A robot's base has a stop lever that swings 16° each way, and this piece is its pivot. The lever is 25 mm thick with a 32 mm bore and lies on a machined iron floor; below the floor a 32 mm bore, 44 mm deep, takes the pivot. An M8 × 20 screw and a 3 mm thick washer of 42 mm diameter keep the lever on, and it must stay free to swing. In a full-speed crash the lever presses sideways with an estimated 150 kN, centred 12.5 mm above the floor. The place is indoors, with coolant mist, and 300 are needed a year.

The crash load sizes this pivot. At floor level it bends with 150 kN × 12.5 mm = 1.9 kN m, which is about 590 MPa in a 31.92 mm round, with about 190 MPa of average shear. The bending still grows below the floor, until the iron has taken up the side load. With a pressure that changes evenly down the 44 mm bore, it peaks about 9 mm down at 2.5 kN m, which is about 790 MPa. Mild steel would yield, and so could 42CrMo4 in its usual hardened and tempered state, with 750 MPa at this size. The pin is therefore 42CrMo4, turned from bar, hardened and tempered to 36–40 HRC for a yield point of about 1000 MPa, and ground.

The same sum puts about 610 MPa on the iron at the mouth of the bore. That can dent it and break the compound's bond, so after such a crash the pin must be checked for play.

It is one plain diameter, 69.3 mm long, with no step to concentrate stress. The 0.08 mm of play in both 32 mm bores lets the lever swing and leaves a film for retaining compound in the base. The top stands 0.3 mm above the lever, so the washer clamps on the pin and not on the lever. The M8 thread is 20 mm deep, and its drilled core ends just above floor level, so the most loaded section is solid. Chamfers of 0.8 mm lead the pin in.

The model, in CadQuery:

```python
"""Dog pin."""

import math
import cadquery as cq

LEAD_IN = 0.8  # chamfer at the mouth of a seat
PITCH = {3: 0.5, 4: 0.7, 5: 0.8, 6: 1, 8: 1.25, 10: 1.5, 12: 1.75, 16: 2}
TAP_DRILL = {3: 2.5, 4: 3.3, 5: 4.2, 6: 5, 8: 6.8, 10: 8.5, 12: 10.2, 16: 14}
DRILL_POINT = 140  # carbide


def tapped_hole(size, depth, origin):
    """A blind tapped hole down from origin: the thread at its full diameter, then the drill's body and point."""
    r = TAP_DRILL[size] / 2
    deep = depth + 3 * PITCH[size]
    tip = deep + r / math.tan(math.radians(DRILL_POINT / 2))
    return (
        cq.Workplane("XZ", origin=origin)
        .polyline([(0, -tip), (r, -deep), (r, -depth), (size / 2, -depth), (size / 2, 1), (0, 1)])
        .close()
        .revolve(360, (0, 0, 0), (0, 1, 0))
    )


DOG_HEIGHT = 25
DOG_JOURNAL = 32
DOG_SEAT_DEPTH = 44
DOG_PIN_D, DOG_PIN_END = DOG_JOURNAL - 0.08, DOG_HEIGHT + 0.3
DOG_WASHER = (42, 3)
DOG_BOLT_SIZE, DOG_BOLT_LENGTH = 8, 20
DOG_TAP_DEPTH = math.ceil(DOG_BOLT_LENGTH - DOG_WASHER[1] + 2 * PITCH[DOG_BOLT_SIZE])

result = (
    cq.Workplane("XY", origin=(0, 0, -DOG_SEAT_DEPTH))
    .circle(DOG_PIN_D / 2)
    .extrude(DOG_SEAT_DEPTH + DOG_PIN_END)
    .edges("%CIRCLE")
    .chamfer(LEAD_IN)
    .cut(tapped_hole(DOG_BOLT_SIZE, DOG_TAP_DEPTH, (0, 0, DOG_PIN_END)))
)
```
